One servo lead in our robot hand crosses two moving joints of the thumb. Between them it must be held fast, so that each free loop does only its own bending. Your part does the holding.

It sits on the flat side of the thumb's carrier, where there is one M2 threaded hole. The lead is round, 1.6 mm in diameter with a rubber jacket, and runs straight past the hole, its centre 4 mm above and touching the carrier. A cover passes 2.6 mm from the carrier's face, and its floor is 4.1 mm below the hole.

The only load is the light tug of the loops, but it repeats with every thumb movement. The jacket must not be cut. We build 200 hands a year with one clamp in each.

With 2.6 mm between carrier and cover, the clamp can only be a thin plate. I make it 2.4 mm thick, 6.6 mm wide and 9.6 mm high, and sink the M2 screw's head into it so that nothing stands out toward the cover.

The lead lies in a groove 1.6 mm deep, which leaves 0.8 mm of plate over it. The groove is as deep as the lead, so tightening the screw cannot crush it. The grip comes from the width instead: 1.5 mm, which pinches the soft jacket by 0.1 mm along the 6 mm between the groove's rounded ends.

Between the screw head's recess and the groove there is 1 mm of material. The lower end stops 3.3 mm below the screw, clear of the cover's floor.

PA12 printed from powder suits such a small part at 200 a year. It needs no mould, and tumbling smooths the outside. But powder printing holds only about 0.2 mm either way: the groove could come out 1.7 mm wide and let the lead slide, or 1.4 mm deep and let the screw crush it. So print the groove 1 mm wide and 1 mm deep, and mill it to 1.5 by 1.6 mm, each within 0.05 mm. The model still has the groove at its milled size, not the smaller one to print.

At the groove's ends the lead flexes with every thumb movement, and square edges there may cut the jacket. Tumbling hardly reaches into so narrow a groove, so I give its sides and floor a 0.3 mm round at both ends. Cut these rounds after the groove is milled, because milling leaves fresh edges.

The part in OpenSCAD (millimetres):

```openscad
// Lead clamp. It lies on x = 0, with its screw at the origin.

$fn = 96;

M2_CLEAR = 2.2;
M2_SINK = 4.5;
CLAMP = [6.6, 9.6, 2.4];
CLAMP_GROOVE = 4;
CLAMP_PINCH = 0.1;
CLAMP_MOUTH_R = 0.3;  // at the groove's ends, cut after milling
LEAD_D = 1.6;

length = CLAMP[0];
height = CLAMP[1];
thickness = CLAMP[2];
eps = 0.01;

// A rectangle, with one radius at its two low corners and one at its two high ones.
module box(x0, x1, y0, y1, low_r, high_r) {
    hull() {
        for (x = [x0 + low_r, x1 - low_r]) translate([x, y0 + low_r]) circle(low_r);
        for (x = [x0 + high_r, x1 - high_r]) translate([x, y1 - high_r]) circle(high_r);
    }
}

// A strip along x, as long as the clamp is wide, that flares at both ends.
module flared(half_width) {
    r = CLAMP_MOUTH_R;
    steps = $fn / 4;
    edge = concat(
        [for (i = [0:steps]) let (a = 270 + 90 * i / steps)
            [length / 2 - r + r * cos(a), half_width + r + r * sin(a)]],
        [[length / 2 + eps, half_width + r]]
    );
    last = len(edge) - 1;
    polygon(concat(
        edge,
        [for (i = [last:-1:0]) [edge[i][0], -edge[i][1]]],
        [for (p = edge) -p],
        [for (i = [last:-1:0]) [-edge[i][0], edge[i][1]]]
    ));
}

// The lead's groove along y; its walls and its floor round off into the clamp's sides.
module groove() {
    translate([0, 0, CLAMP_GROOVE])
        intersection() {
            translate([-1, 0, 0])
                rotate([90, 0, 90])
                    linear_extrude(thickness + 1)
                        flared((LEAD_D - CLAMP_PINCH) / 2);
            rotate([0, 0, 90])
                linear_extrude(2 * LEAD_D, center = true)
                    flared(LEAD_D);
        }
}

// A hole for an M2 countersunk screw whose head lies at the origin and faces up.
module countersink(depth) {
    translate([0, 0, -depth - eps])
        cylinder(r = M2_CLEAR / 2, h = depth + 2 * eps);
    sink = M2_SINK / 2 - 0.5;
    translate([0, 0, -sink])
        cylinder(r1 = 0.5, r2 = M2_SINK / 2 + eps, h = sink + eps);
}

difference() {
    rotate([90, 0, 90])
        linear_extrude(thickness)
            box(-length / 2, length / 2, -length / 2, height - length / 2, 2, 0.5);
    groove();  // the lead flexes at its mouths
    translate([thickness, 0, 0])
        rotate([0, 90, 0])
            countersink(thickness);
}
```
